Each of a drone's two batteries hangs under the frame in a housing with a separate lid. Design the housing; 200 a year.

Datum: the middle of its underside, x outboard.
- Contents: six cells, 21.7 mm across and 70.3 mm long, 66 g each. They lie along y in two rows of three, at 22.3 mm pitch.
- Copper strips 0.3 mm thick cover both ends of each row. The rows must not touch each other.
- A 6 mm foam pad at each outer end should be squeezed by a quarter.
- A board 50 x 40 x 5 mm lies on the cells, on 1 mm of foam.
- Three cables, up to 4 mm thick, leave outboard, side by side, at y = -55.5 and 27.5 mm up.
- The lid closes it 34 mm up, with four 2.2 mm tapping screws at (±31, ±74).
- A 20 mm strap runs lengthwise under it, centred on x = 0.
- A hard landing stops it at 176 m/s².
- Rain may get in; it must not stay.

Curved cell seats, a partition and screw posts inside one thin shell would need a costly mould. Sintered PA12 makes them in one piece and insulates.

Lengthwise, half the inside holds half a 1.2 mm partition, a cell with its two strips and a pad squeezed to 4.5 mm: 76 mm. With 1 mm walls the case is 154 mm long. Three cells take 66.3 mm of the 67 mm inside width, so it is 69 mm wide.

In a hard landing the cells press down with 0.396 kg x 176 = 70 N. Four cross ribs, 2 mm thick and rising to 7.8 mm, carry them in round seats with 0.1 mm of play, and keep them off the floor. The partition rises to 24.5 mm, just above the cells.

Posts in the corners have 1.7 mm holes for the lid's screws. One slot, 12.8 x 4.6 mm, lets the three cables out together. Six 3 mm holes drain the floor, one for each bay between ribs, partition and end walls. At x = 0 the strap would cover them all, and water could rise to the cells, so they lie at x = 15, 3.5 mm clear of the strap. Without the two at y = ±36, the bay between a row's two ribs would keep up to 0.85 mm of water, just below the cells.

The model, in CadQuery:

```python
"""Pack case."""

import cadquery as cq

CORNERS = ((-1, -1), (1, -1), (1, 1), (-1, 1))  # signs of x and y at the four corners
PACK = (69, 154, 35)
PACK_WALL, PACK_LID, PACK_R = 1, 1, 3
CELL_D = 21.7
CELL_PITCH = 22.3
CELL_Z = 12.8
PARTITION, PARTITION_HEIGHT = 1.2, 24.5  # between the rows
PACK_RIBS_Y, PACK_RIB_HEIGHT = (-54, -18, 18, 54), 7.8
PACK_DRAIN_D, PACK_DRAIN_X, PACK_DRAIN_Y = 3, 15, (-64, -36, -8, 8, 36, 64)  # one for each bay, beside the strap
PACK_SCREW = (31, 74)
PACK_LEAD_Y, PACK_LEAD_Z, PACK_LEAD_D = -55.5, 27.5, 4  # three leads side by side
UP = (True, True, False)


def four(x, y):
    return [(sx * x, sy * y) for sx, sy in CORNERS]


width, length, height = PACK[0], PACK[1], PACK[2] - PACK_LID

case = (
    cq.Workplane("XY")
    .box(width, length, height, centered=UP)
    .edges("|Z")
    .fillet(PACK_R)
    .faces("<Z")
    .edges()
    .chamfer(0.6)
)
cavity = (
    cq.Workplane("XY", origin=(0, 0, PACK_WALL))
    .box(width - 2 * PACK_WALL, length - 2 * PACK_WALL, height, centered=UP)
    .edges("|Z")
    .fillet(PACK_R - PACK_WALL)
)
cells = (
    cq.Workplane("XZ", origin=(0, 0, CELL_Z))
    .pushPoints([(-CELL_PITCH, 0), (0, 0), (CELL_PITCH, 0)])
    .circle(CELL_D / 2 + 0.1)
    .extrude(length / 2, both=True)
)
ribs = (
    cq.Workplane("XY")
    .pushPoints([(0, y) for y in PACK_RIBS_Y])
    .box(width - PACK_WALL, 2, PACK_RIB_HEIGHT, centered=UP)
    .cut(cells)
)
partition = cq.Workplane("XY").box(width - PACK_WALL, PARTITION, PARTITION_HEIGHT, centered=UP)
bosses = (
    cq.Workplane("XY", origin=(0, 0, height - 10))
    .pushPoints(four(PACK_SCREW[0] + 0.3, PACK_SCREW[1] + 0.1))
    .rect(5.6, 5)
    .extrude(10)
    .edges("|Z")
    .fillet(2.4)
)
screws = (
    cq.Workplane("XY", origin=(0, 0, height))
    .pushPoints(four(*PACK_SCREW))
    .circle(1.7 / 2)
    .extrude(-8)
)
leads = (
    cq.Workplane("YZ")
    .center(PACK_LEAD_Y, PACK_LEAD_Z)
    .slot2D(3 * PACK_LEAD_D + 0.8, PACK_LEAD_D + 0.6)  # the leads leave outboard
    .extrude(width)
)
drains = (
    cq.Workplane("XY")
    .pushPoints([(PACK_DRAIN_X, y) for y in PACK_DRAIN_Y])
    .circle(PACK_DRAIN_D / 2)
    .extrude(height, both=True)
)

result = (
    case.cut(cavity)
    .union(ribs)
    .union(partition)
    .union(bosses)
    .cut(screws)
    .cut(leads)
    .cut(drains)
)
```
